The last gear of a hobby servo carries the user's horn. It stalls at 1.08 N m while the horn pulls sideways with 54 N. Datum: its underside, z up.

- Drive: a 16-tooth pinion, module 0.4, shift +0.15, 20 degrees, 11.4 away, teeth from z 1.55 to 5.6. Above it, from z 5.6, turns a 15.1 wheel on the same axis.
- Lower bearing, 6 × 10 × 2.5, on a fixed post from z 0; this gear holds its outer ring.
- Upper bearing, the same size, from z 7.7; this gear runs in its bore, with 0.2 end play.
- Potentiometer blade from below, 1.4 thick with ribs 1.6 across, on a 4 mm shaft, tip at z 4.9.
- A 2 × 4 stop pin, pressed in 6.1 from the axis, top at z 7.1. At mid-travel it points away from the pinion, in line with the blade's width; the case stops it 97 degrees to each side, short of the 15.1 wheel.
- Horn: 25-tooth spline, 5.9 across, M3 screw. The case ends at z 11.6.

200,000 a year, greased.

The centre distance settles the wheel: 2 × 11.4 / 0.4 − 16 = 41 teeth, shifted −0.15. It carries 1.08 / 0.0082 = 132 N on 3.65 of shared face, about 240 MPa at the root. Soft brass would yield, so the blank is cold-headed from C260 wire, which hardens it, and the spline is rolled. Heading also spares the bar that turning would cut away round the slim shaft. Then it is turned, slotted, drilled and hobbed.

The underside is hollowed for the lower bearing, which puts that bearing close to the teeth. Above the recess a slot 1.5 wide crushes the blade's ribs, so no play is left. The collar is 7 across and clears the neighbouring wheel by 11.4 − 7.53 − 3.5 = 0.37.

The stop pin stands on the floor of a hole 2.1 deep. The 5.1 neck, with the M3 thread inside, sees about 47 MPa in torsion. The spline ends at z 15.7, which leaves 4.1 above the case.

CAD program (CadQuery, mm):

```python
"""Output gear."""

import math
import cadquery as cq

LEAD_IN = 0.3
MESH_4 = (0.4, 16, 41, 0.15)  # gear 3 to output
PRESSURE_ANGLE, BACKLASH = 20, 0.02  # backlash: taken off each tooth


def wheel_of(mesh):
    return mesh[0], mesh[2], -mesh[3]


def tip_d(module, teeth, shift):
    return module * (teeth + 2 + 2 * shift)


def root_d(module, teeth, shift):
    return module * (teeth - 2.5 + 2 * shift)


BEARING_PRESS = 0.01
OUTPUT_PLAY = 0.2
HUB_D, HUB_H, OUTPUT_WHEEL_T, WHEEL_CHAMFER = 12, 1.2, 4, 0.2
LOWER_BEARING = UPPER_BEARING = (6, 10, 2.5)  # MR106: bore, outside, width; it bears 218 N at rest and carries 165 at stall
COLLAR_D, COLLAR_Z = 7, 7.5
SEAT_PLAY = 0.02  # the inner rings slide on
RELIEF_D, RELIEF_H = 8.8, 0.3  # clears the lower bearing's inner ring
NECK_D = 5.1
SPLINE_D, SPLINE_Z, SPLINE_L, SPLINE_CHAMFER = 5.9, 11.1, 4.6, 0.45  # the standard 25T servo spline
SPLINE, SPLINE_ANGLE = (0.23, 25, 0), 30  # module, teeth, shift; flank angle
HORN_THREAD, HORN_THREAD_L, HORN_DRILL_D, HORN_DRILL_L, HORN_CSK_D = 3, 5, 2.5, 6.3, 4  # M3 for the horn's screw
DRILL_POINT = 0.3  # of the diameter, at 118 degrees
DRIVE_SLOT_L, DRIVE_SLOT_W, DRIVE_SLOT_H = 5.6, 1.5, 2.4
STOP_PIN_D = 2
STOP_PIN_R = 6.1
STOP_HOLE_L = 2.1
STOP_PIN_Z = HUB_H + OUTPUT_WHEEL_T - STOP_HOLE_L
OUTPUT_H = SPLINE_Z + SPLINE_L
SEAT_TOP = COLLAR_Z + OUTPUT_PLAY + UPPER_BEARING[2]


def level(z):
    return cq.Workplane("XY", origin=(0, 0, z))


def turned(*points):
    """A solid of revolution about z from its half section, given as (diameter, z)."""
    section = cq.Workplane("XZ").polyline([(d / 2, z) for d, z in points]).close()
    return section.revolve(360, (0, 0, 0), (0, 1, 0))


def teeth_outline(plane, module, teeth, shift, tip=None, angle=PRESSURE_ANGLE, thinner=BACKLASH):
    """Involute spur teeth, one of them centred on +x; tip: the diameter of a blank that is turned smaller."""
    pressure = math.radians(angle)
    pitch_r, root_r = module * teeth / 2, root_d(module, teeth, shift) / 2
    base_r, tip_r = pitch_r * math.cos(pressure), (tip or tip_d(module, teeth, shift)) / 2
    thickness = module * (math.pi / 2 + 2 * shift * math.tan(pressure)) - thinner

    def half_angle(r):
        roll = math.acos(min(base_r / r, 1))
        return thickness / (2 * pitch_r) + math.tan(pressure) - pressure - math.tan(roll) + roll

    def point(r, turn):
        return r * math.cos(turn), r * math.sin(turn)

    foot_r, step = max(base_r, root_r), 2 * math.pi / teeth
    middle_r = (foot_r + tip_r) / 2
    foot, middle, top = half_angle(foot_r), half_angle(middle_r), half_angle(tip_r)
    outline = plane.moveTo(*point(root_r, -foot))
    for k in range(teeth):
        turn = k * step
        if foot_r > root_r:
            outline = outline.lineTo(*point(foot_r, turn - foot))
        outline = (
            outline.threePointArc(point(middle_r, turn - middle), point(tip_r, turn - top))
            .threePointArc(point(tip_r, turn), point(tip_r, turn + top))
            .threePointArc(point(middle_r, turn + middle), point(foot_r, turn + foot))
        )
        if foot_r > root_r:
            outline = outline.lineTo(*point(root_r, turn + foot))
        outline = outline.threePointArc(point(root_r, turn + step / 2), point(root_r, turn + step - foot))
    return outline.close()


def edge_break(d, z, size, way=1):
    """What a chamfer takes off the rim of diameter d at the upper (way 1) or lower (-1) end z."""
    return turned((d - 2 * size, z), (d + 2 * size, z - 2 * way * size), (d + 2 * size, z))


_, recess_d, recess_h = LOWER_BEARING
recess_d -= BEARING_PRESS
seat_d = UPPER_BEARING[0] - SEAT_PLAY
wheel_d, wheel_top = tip_d(*wheel_of(MESH_4)), HUB_H + OUTPUT_WHEEL_T

# hub, collar, bearing seat and neck
gear = turned((0, 0), (HUB_D - 2 * WHEEL_CHAMFER, 0), (HUB_D, WHEEL_CHAMFER), (HUB_D, wheel_top), (COLLAR_D, wheel_top), (COLLAR_D, COLLAR_Z), (seat_d, COLLAR_Z),
              (seat_d, SEAT_TOP - LEAD_IN), (seat_d - LEAD_IN, SEAT_TOP), (NECK_D, SEAT_TOP), (NECK_D, SPLINE_Z), (0, SPLINE_Z))
gear = gear.union(teeth_outline(level(HUB_H), *wheel_of(MESH_4)).extrude(OUTPUT_WHEEL_T))
gear = gear.cut(edge_break(wheel_d, wheel_top, WHEEL_CHAMFER))

# spline, chamfered at its tip
gear = gear.union(teeth_outline(level(SPLINE_Z), *SPLINE, tip=SPLINE_D, angle=SPLINE_ANGLE).extrude(SPLINE_L))
gear = gear.cut(edge_break(SPLINE_D, OUTPUT_H, SPLINE_CHAMFER))

# countersunk M3 hole
thread_end, drill_end = OUTPUT_H - HORN_THREAD_L, OUTPUT_H - HORN_DRILL_L
gear = gear.cut(turned((0, OUTPUT_H), (HORN_CSK_D, OUTPUT_H), (HORN_THREAD, OUTPUT_H - (HORN_CSK_D - HORN_THREAD) / 2), (HORN_THREAD, thread_end),
                       (HORN_DRILL_D, thread_end), (HORN_DRILL_D, drill_end), (0, drill_end - DRILL_POINT * HORN_DRILL_D)))

# recess of the lower bearing, slot for the potentiometer, hole of the stop pin
gear = gear.cut(turned((0, 0), (recess_d + LEAD_IN, 0), (recess_d, LEAD_IN), (recess_d, recess_h), (RELIEF_D, recess_h),
                       (RELIEF_D, recess_h + RELIEF_H), (0, recess_h + RELIEF_H)))
slot_level = level(recess_h + RELIEF_H)
gear = gear.cut(slot_level.slot2D(DRIVE_SLOT_L, DRIVE_SLOT_W).extrude(DRIVE_SLOT_H))
gear = gear.cut(
    level(recess_h + RELIEF_H)
    .slot2D(DRIVE_SLOT_L + 2 * LEAD_IN, DRIVE_SLOT_W + 2 * LEAD_IN)
    .extrude(LEAD_IN, taper=45)
)
stop_hole = turned((0, -DRILL_POINT * STOP_PIN_D), (STOP_PIN_D, 0), (STOP_PIN_D, STOP_HOLE_L), (0, STOP_HOLE_L))
gear = gear.cut(stop_hole.translate((STOP_PIN_R, 0, STOP_PIN_Z)))

result = gear
```
